This part closes the back of a tabletop medical robot's base and carries its connections, covering an opening 284 mm wide that ends 104 mm above the base plate. Seen from behind, from the middle of its lower edge, it holds a C14 inlet (cut-out 27.5 x 47.5, M3 screws 40 apart) at 108, 56; an M4 earth stud at 70, 36; a 60 mm fan with M4 holes 50 mm square at 16, 56; a stop button for a 22.3 mm hole at -56, 60; and two sockets for 16.2 mm holes at -104, 56 and -104, 88. The base plate has M4 threads 14.5 mm inside the outer face, at -135, -20 and 135. A hand hits the button with 100 N. We build 30 a year.

Nearly all of this part is openings in a flat face, so laser-cut sheet suits it. I use 2 mm 5052 aluminium, which folds without cracking and makes a good earth contact.

The face is 300 x 112 mm and overlaps the opening by 8 mm on each side and at the top. A foot 22 mm deep is folded inward along the lower edge and takes the three M4 screws, so no separate bracket is needed.

A 100 N blow on the button, 60 mm up, spreads over some 150 mm of the fold, not its whole length. The section modulus there is 150 x 2 x 2 / 6 = 100 mm3, so the blow bends the sheet at the fold with 100 x 60 / 100 = 60 MPa, about a third of the yield strength of 5052-H32, and moves it by nearly 2 mm, the foot's bending included.

The fan's grille is cut in the same pass: seven slots 5 mm wide, with 3 mm bars between, inside a 59 mm circle. The edges of the outer face are broken after cutting, since hands reach there for plugs and switch; the program draws them sharp.

CAD program (CadQuery, mm):

```python
"""Rear panel."""

import math
import cadquery as cq

CLEARANCE = {2: 2.4, 3: 3.4, 4: 4.5, 5: 5.5, 6: 6.6}
REAR_Y, REAR_X, REAR_H, REAR_T, REAR_FOOT = 618.5, 150, 112, 2, 22
REAR_SCREWS = [(x, 604) for x in (-135, 20, 135)]
INLET_AT, INLET_CUT, INLET_SCREWS = (108, 56), (27.5, 47.5), 20  # IEC 60320 C14
EARTH_AT, FAN_AT, FAN_HOLES, STOP_AT, NETWORK_AT, REMOTE_AT = (70, 36), (16, 56), 50, (-56, 60), (-104, 56), (-104, 88)
STOP_HOLE = 22.3
NETWORK_HOLE = 16.2


def around(middle, size):
    return middle - size / 2, middle + size / 2


def corners(size, at=(0, 0)):
    return [(x, y) for x in around(at[0], size[0]) for y in around(at[1], size[1])]


def folded(thickness, radius, height, foot):
    """The section of a bent sheet whose outer face runs along the axes, with its bend at the origin."""
    outer = radius + thickness
    return (
        cq.Workplane("YZ")
        .moveTo(height, 0)
        .lineTo(outer, 0)
        .tangentArcPoint((0, -outer), relative=False)
        .lineTo(0, -foot)
        .lineTo(thickness, -foot)
        .lineTo(thickness, -outer)
        .tangentArcPoint((outer, -thickness), relative=False)
        .lineTo(height, -thickness)
        .close()
    )


def make_rear_panel():
    """Seen from behind, with its outer face on z = 0"""
    inlet = (
        cq.Workplane("XY")
        .pushPoints([INLET_AT])
        .rect(*INLET_CUT)
        .extrude(-REAR_T)
        .edges("|Z")
        .fillet(1.5)
    )
    panel = (
        folded(REAR_T, REAR_T, REAR_H, REAR_FOOT)
        .extrude(REAR_X, both=True)
        .cut(inlet)
        .copyWorkplane(cq.Workplane("XY"))
        .pushPoints([(INLET_AT[0] + x, INLET_AT[1]) for x in (-INLET_SCREWS, INLET_SCREWS)])
        .circle(CLEARANCE[3] / 2)
        .cutBlind(-REAR_T)
        .pushPoints([EARTH_AT, *corners((FAN_HOLES, FAN_HOLES), FAN_AT)])
        .circle(CLEARANCE[4] / 2)
        .cutBlind(-REAR_T)
    )
    for y in range(-24, 25, 8):  # the fan's grille
        panel = (
            panel.pushPoints([(FAN_AT[0], FAN_AT[1] + y)])
            .slot2D(2 * math.sqrt(28**2 - y**2), 5)
            .cutBlind(-REAR_T)
        )
    return (
        panel.pushPoints([STOP_AT])
        .circle(STOP_HOLE / 2)
        .cutBlind(-REAR_T)
        .pushPoints([NETWORK_AT, REMOTE_AT])
        .circle(NETWORK_HOLE / 2)
        .cutBlind(-REAR_T)
        .copyWorkplane(cq.Workplane("XZ"))
        .pushPoints([(-x, y - REAR_Y) for x, y in REAR_SCREWS])
        .circle(CLEARANCE[4] / 2)
        .cutBlind(-REAR_T)
    )


result = make_rear_panel()
```
